The middle piece of a universal joint in a robot's tool shaft. It joins two forks whose axes cross at right angles. Everything is measured from the joint's centre.

- Four hardened pins, 5.99 mm in diameter and 12 mm long, one on each half-axis. Their outer ends must stand at 16.5 mm, and they must stay in for life.
- Each pin rocks in a flanged bush that runs from 11.5 to 15.5 mm. The flange faces of opposite bushes are 23 mm apart and locate this part sideways, with as little play as still runs freely.
- The joint swings up to 38° many times a minute.
- Load: 800 N across each pin at 13.5 mm, from the shaft's torque. When the shaft is driven against the end of its stroke, 2 kN along it put another 1 kN across each pin, square to the first.
- The forks' floors lie 20 mm from the centre.
- Open to dust and damp wiping, without grease.
- 600 a year.

Opposite pins must run in one line, or the bushes bind. The cross is milled from bright flat bar of 303 stainless, and the later seats are located from a pin in the opposite one.

Each arm is 10 mm in diameter round a 12 mm core, which leaves 2 mm of wall round a pin. Across the ends it measures 22.9 mm, so it has 0.1 mm of play between the bush flanges.

The seats are 5.97 mm, 0.02 mm tighter than the pins. They end in a flat floor 4.5 mm from the centre, and a 12 mm pin pressed down to it ends at 16.5 mm without measuring. The last 0.5 mm is bored smaller. The load acts 2.35 mm outside the seat, whose mouth is chamfered 0.3 mm: 800 N × 2.35 mm bends the pin with 89 MPa. At the end of the stroke both loads together make 1.28 kN and 143 MPa, still little for a hardened pin.

A 2.5 mm hole along both axes joins the seats, so air ahead of a pin can escape into the middle. It leaves by the seats that are still open. The last pin shuts it in and squeezes it to about 3 bar, which pushes the pin outward with about 6 N: nothing to a press fit.

The model, in FreeCAD:

```python
"""Cross. Its ends run on the flanges of the bushes; each pin is pressed down to a floor, and the air ahead of it goes into the middle."""

import FreeCAD as App
import Part
from FreeCAD import Vector

LEAD, EDGE = 0.5, 0.3  # lead-in chamfers, and those of small or thin seats
FORK_OUT = 33
FORK_IN = 25
LINER_BORE = 6
LINER_WALL = 1
CROSS_CORE, CROSS_ARM, CROSS_PIN, CROSS_PLAY, CROSS_VENT = 12, 10, 12, 0.1, 2.5
CROSS_BORE = LINER_BORE - 0.03
CROSS_L, CROSS_FLOOR = FORK_IN - 2 * LINER_WALL - CROSS_PLAY, FORK_OUT / 2 - CROSS_PIN
ORIGIN, X, Y, Z = Vector(0, 0, 0), Vector(1, 0, 0), Vector(0, 1, 0), Vector(0, 0, 1)


def drilled(size, depth):
    return Part.makeCylinder(size / 2, depth, Vector(0, 0, -depth))


def led_in(size, lead):
    """The chamfer at the mouth of a hole of that size."""
    return Part.makeCone(size / 2, size / 2 + lead, lead, Vector(0, 0, -lead))


def across(size, axis):
    """A cylinder over the full length of the cross, turned a quarter about axis."""
    return Part.makeCylinder(size / 2, CROSS_L, Vector(0, 0, -CROSS_L / 2)).rotated(ORIGIN, axis, 90)


cross = Part.makeBox(CROSS_CORE, CROSS_CORE, CROSS_CORE, Vector(-CROSS_CORE / 2, -CROSS_CORE / 2, -CROSS_CORE / 2))
for axis in (Y, X):
    cross = cross.fuse(across(CROSS_ARM, axis))
cross = cross.removeSplitter()
ends = [e for e in cross.Edges if isinstance(e.Curve, Part.Circle) and e.Curve.Center.Length > CROSS_CORE / 2 + 1]
cross = cross.makeChamfer(EDGE, ends)

end_face = App.Placement(Vector(CROSS_L / 2, 0, 0), App.Rotation(Y, 90))
for tool in (
    drilled(CROSS_BORE, CROSS_L / 2 - CROSS_FLOOR - LEAD),
    drilled(CROSS_BORE - 0.17, CROSS_L / 2 - CROSS_FLOOR),
    led_in(CROSS_BORE, EDGE),
):
    tool = tool.transformed(end_face.toMatrix())
    for k in range(4):
        cross = cross.cut(tool.rotated(ORIGIN, Z, 90 * k))

for axis in (Y, X):
    cross = cross.cut(across(CROSS_VENT, axis))

result = cross
Part.show(result)
```
